People walk on a strip of deck on a motion floor while the theatre is being fitted out, and later on its finish. I need the main plank of that strip. Rows lie at 230 mm pitch. Measured from the plank's rear end, level steel joists 75 mm wide are centred at 0, 605, 1,400 and 2,220 mm in ten rows; the plank ends at 2,295. The eleventh row has joists at 0, 500 and 1,400 mm, and a beam under one edge all along. A shorter plank continues the row behind it, on the same first joist. The walking surface must come 80 mm above the joists. Allow 1 kN from one foot anywhere. Planks must not rattle in the show. Dry, indoors. Eleven a year.

The height and pitch suggest a folded channel with its flat side up. I laser cut 2.5 mm S355 sheet and make four bends, giving a plank 228 mm wide, 80 mm deep and 2,295 mm long. Neighbouring rows have a 2 mm gap.

Each side wall ends in a 25 mm lip turned inwards. The lips rest flat on the joists and give a place for stitch welds, which stop any rattle. They are folded before the walls, while the brake can still reach them.

The thickness is set by a foot between the walls. If a 250 mm length of sheet shares 1 kN across 223 mm, it sees 56 N m/260 mm³ = 214 MPa. Sheet of 2 mm would see about 335 MPa, too close to yield. At a plank's open ends only about half that length shares the foot, and if the walls gave way like hinges the sheet would see 428 MPa, above its yield of 355 MPa. So the lips must be stitched to the joists at both ends: the walls then take about 40% of the moment, which leaves 33 N m/130 mm³ = 254 MPa. The eleventh plank's front end has one lip on its beam and one free. With the first stitched to the beam right at that end, the sheet sees about 310 MPa, below yield but with little to spare. Along the plank, 1 kN in the middle of the ten rows' longest span, 820 mm, gives only about 12 MPa. Even without its beam, the eleventh plank's 858 mm free end would see about 51 MPa.

The part in CadQuery (millimetres):

```python
"""Plank. Its length runs along Z about the middle, with the rear end at z = -1147.5; the lips rest at y = 0, and the walking surface is at y = 80."""

import cadquery as cq

KINK_X = 445
LEVEL_JOISTS = (-1850, -450)
PLANK_PITCH = 230
PLANK_DEPTH = 80
PLANK_LIP = 25
PLANK_T = 2.5
PLANK_BEND = 4
PLANK_GAP = 2

PLANK_LENGTH = KINK_X - LEVEL_JOISTS[0]
PLANK_HALF = (PLANK_PITCH - PLANK_GAP) / 2
length = PLANK_LENGTH

# The hollow inside the bent sheet
hollow = (
    cq.Workplane("XY")
    .box(2 * (PLANK_HALF - PLANK_T), PLANK_DEPTH - 2 * PLANK_T, length, centered=(True, False, True))
    .edges("|Z")
    .fillet(PLANK_BEND)
    .translate((0, PLANK_T, 0))
)

# The opening between the lips
opening = cq.Workplane("XY").box(
    2 * (PLANK_HALF - PLANK_LIP), PLANK_DEPTH / 2, length, centered=(True, False, True)
)

result = (
    cq.Workplane("XY")
    .box(2 * PLANK_HALF, PLANK_DEPTH, length, centered=(True, False, True))
    .edges("|Z")
    .fillet(PLANK_BEND + PLANK_T)
    .cut(hollow)
    .cut(opening)
)
```
